This is the front face of a servo drive's box, 55 mm wide and 88 mm high, through which the host's plugs reach sockets on the boards behind. Positions are x to the left of its lower right corner, and height. The USB mouth spans x 33.6 to 41.4, height 73.8 to 82.3 mm; beside it a power header, x 21.8 to 30.4 and 72.9 to 83.1, comes flush with the outside, 1.5 mm ahead of the box's frame. Two RJ45 mouths with latches span x 3.2 to 12.4, heights 45.3 to 57.2 and 64.8 to 76.7. A ribbon header's mouth spans x 18.6 to 26.4, height 14 to 37, and a 2.9 mm light sits at (24.5, 41). The frame has M2.5 threads, countersunk to 3 mm, at (51.2, 81), (51.2, 4) and (3.8, 4). Plugs are pushed in by hand; 200 a year are built.

The power header fixes the thickness: it stands 1.5 mm ahead of the frame, so a 1.5 mm sheet ends flush with it. A flat blank of 5052-H32 does the job, laser-cut so that the windows cost no tooling, then passivated so that it stays earthed.

USB and power share one stepped window, because the web between them would be about 3 mm wide. Both RJ45 mouths share another, 13 x 36 mm. It leaves a strip of 2.5 mm at the panel's edge, the weakest place, but the plugs push on the sockets and not on the sheet. The ribbon header has a 10 x 24 mm window and the light a 3.2 mm hole.

Three countersunk M2.5 screws hold the panel. Their heads pass through 3.6 mm holes into the frame and finish flush. The outer corners have a 2 mm radius.

The model, in CadQuery:

```python
"""Connector panel. It lies on its back: Y, called z in the lists, runs up the box.

X is zero at the lower right corner and negative to the left of it.
"""

import cadquery as cq

SUNK_HEAD = {2.5: 5.6, 3: 6.72}  # ISO 10642
BOX_L = 55
BOX_H = 88
SKIN_T = 1.5
PANEL_R = 2
BOX_PLATE = 8  # floor and wall
LOW_SCREW_Z = BOX_PLATE / 2
PANEL_INSET = 3.8
LOW_SCREWS = [(PANEL_INSET - BOX_L, LOW_SCREW_Z), (-PANEL_INSET, LOW_SCREW_Z)]  # x, z
PANEL_SCREWS = [(PANEL_INSET - BOX_L, 81)] + LOW_SCREWS
SKIN_HOLE = 3.6
LIGHT_X = -24.5
LIGHT_Z = 41
LIGHT_HOLE = 3.2
PANEL_WINDOWS = [  # corners x, z
    [(-41.5, 72.5), (-21.2, 72.5), (-21.2, 83.5), (-31, 83.5), (-31, 84), (-41.5, 84)],  # USB type B and power, side by side
    [(-15.5, 42), (-2.5, 42), (-2.5, 78), (-15.5, 78)],  # two RJ45
    [(-27, 13.5), (-17, 13.5), (-17, 37.5), (-27, 37.5)],  # IEC 60603-13, 14 pins
]

panel = (
    cq.Workplane("XY", origin=(-BOX_L, 0, 0))
    .box(BOX_L, BOX_H, SKIN_T, centered=False)
    .edges("|Z")
    .fillet(PANEL_R)
)
for window in PANEL_WINDOWS:
    panel = panel.cut(cq.Workplane("XY").polyline(window).close().extrude(SKIN_T))

panel = (
    panel.faces(">Z")
    .workplane(origin=(0, 0, SKIN_T))
    .pushPoints([(LIGHT_X, LIGHT_Z)])
    .hole(LIGHT_HOLE)
    .faces(">Z")
    .workplane(origin=(0, 0, SKIN_T))
    .pushPoints(PANEL_SCREWS)
    .cskHole(SKIN_HOLE, SUNK_HEAD[2.5], 90)
)

result = panel
```
